- Carries a line-sensor board far ahead of a small racing robot's main board. Distances are ahead of the axle; heights are from the main board's top face.
- Main board: ends at 97 mm. It has 2.2 mm holes at 84.5 mm, ±14 mm, and 2.6 mm holes at 91 mm, ±19 mm. It is 1.6 mm thick.
- An upright eleven-pin header, 28 × 2.5 mm, stands on it at 91 mm.
- Sensor board: top face at 1.2 mm height, rear edge at 149.5 mm, M2 screws at 154 mm, ±18.5 mm. Sensors under it at 163.5 mm.
- Its eleven-pin header stands at 152 mm; the pins bend rearward to 144.7 mm over a 26 mm width. The boom goes on from above.
- Skids stand on both sides, from 24.2 mm off centre.
- Load: the 220 g robot is lifted by this end; its centre of mass is about 120 mm behind the sensor board's screws.
- Five a year, used indoors.

Being picked up by the nose is the load that counts: 2.2 N × 120 mm = 264 N·mm. A flat PETG print, 4 mm thick and 48 mm wide, takes it. At the sensor board's screws about 14.6 mm of width remains, 2.8 mm thick, so the stress is 14 MPa against about 45 MPa along the layers.

It prints on its top face. Rails and braces then lie along the layers, and the pegs and the 1.2 mm rebate for the sensor board face up without support.

Between the ends a truss of 6.5 mm rails and crossed braces saves mass far from the axle. A 30 mm slot clears each header. Behind the front one, a 27 mm wide opening lets the bent pins pass as the boom comes down.

Two 2.4 mm pegs set it square to the main board. Screws form their own thread in 1.7 mm holes. The root forks into two horns, which leaves board area free between them.

The model, in build123d:

```python
"""Boom. Forward is -x, with x = 0 at the axle; z = 0 is the main board's top face."""

from build123d import *

LEFT, RIGHT = SIDES = (-1, 1)
TOP = (Align.CENTER, Align.CENTER, Align.MAX)
SCREW_PILOT_D = 1.7
PEG_D = 2.4
PEG_L = 1.4
LEAD_IN = 0.4
BOOM_X, BOOM_W, BOOM_T, BOOM_NOSE_R, BOOM_HORN_R = (-159, -73), 48, 4, 6, 3
NOTCH_X, NOTCH_Y, HORN_Y = -82.5, 9, 18.5
TRUSS_X, TRUSS_L, RAIL_W, BRACE_W, BRACE_ANGLE, WINDOW_R = -122.5, 42, 6.5, 6.5, 40, 1.2
HEADER_SLOT_L, FRONT_SLOT_W, REAR_SLOT_X = 30, 3.6, (-94.5, -88.5)
PIN_SLOT_X, PIN_SLOT_L, CROSSPIECE_W = -144, 27, 4  # the bar's header lifts out through it
BOOM_SCREW = (-84.5, 14)
BOOM_PEG = (-91, 19)
BOOM_REBATE = 1.2  # lifts the sensors 2 mm off the floor
BAR_X = (-168.5, -149.5)
BAR_SCREW = (-154, 18.5)
BAR_HEADER_X = -152
SKID_PLAY = 0.15


def both_sides(*points):
    return [(x, side * y) for side in SIDES for x, y in points]


half = [(BOOM_X[0], BOOM_W / 2), (BOOM_X[1], BOOM_W / 2), (BOOM_X[1], HORN_Y), (NOTCH_X, NOTCH_Y)]
with BuildPart() as boom:
    with BuildSketch() as outline:
        Polygon(*[(x, -y) for x, y in half], *half[::-1], align=None)
        nose, *root = outline.vertices().group_by(Axis.X)
        fillet(nose, BOOM_NOSE_R)
        fillet(outline.vertices().filter_by(lambda v: v.X >= NOTCH_X), BOOM_HORN_R)
    extrude(amount=BOOM_T)
    chamfer(boom.edges().group_by(Axis.Z)[-1], LEAD_IN)
    with BuildSketch() as windows:
        with Locations((TRUSS_X, 0)):
            Rectangle(TRUSS_L, BOOM_W - 2 * RAIL_W)
            for side in SIDES:
                Rectangle(2 * TRUSS_L, BRACE_W, rotation=side * BRACE_ANGLE, mode=Mode.SUBTRACT)
        with Locations((PIN_SLOT_X, 0)):
            Rectangle(CROSSPIECE_W, BOOM_W, align=(Align.MIN, Align.CENTER), mode=Mode.SUBTRACT)
        fillet(windows.vertices(), WINDOW_R)
        for x, width in ((BAR_HEADER_X, FRONT_SLOT_W), (sum(REAR_SLOT_X) / 2, REAR_SLOT_X[1] - REAR_SLOT_X[0])):
            with Locations((x, 0)):
                RectangleRounded(width, HEADER_SLOT_L, 0.5)
        with Locations((BAR_HEADER_X, 0)):
            RectangleRounded(PIN_SLOT_X - BAR_HEADER_X, PIN_SLOT_L, 0.5, align=(Align.MIN, Align.CENTER))
    extrude(amount=BOOM_T, mode=Mode.SUBTRACT)
    with Locations((BAR_X[1] + SKID_PLAY, 0)):
        Box(BAR_X[1] - BAR_X[0], BOOM_W, BOOM_REBATE, align=(Align.MAX, Align.CENTER, Align.MIN), mode=Mode.SUBTRACT)
    with Locations(*both_sides(BAR_SCREW, BOOM_SCREW)):
        Hole(SCREW_PILOT_D / 2)
    with Locations(*both_sides(BOOM_PEG)):
        Cylinder(PEG_D / 2, PEG_L, align=TOP)
    chamfer(boom.edges().group_by(Axis.Z)[0], LEAD_IN)

result = boom.part
```
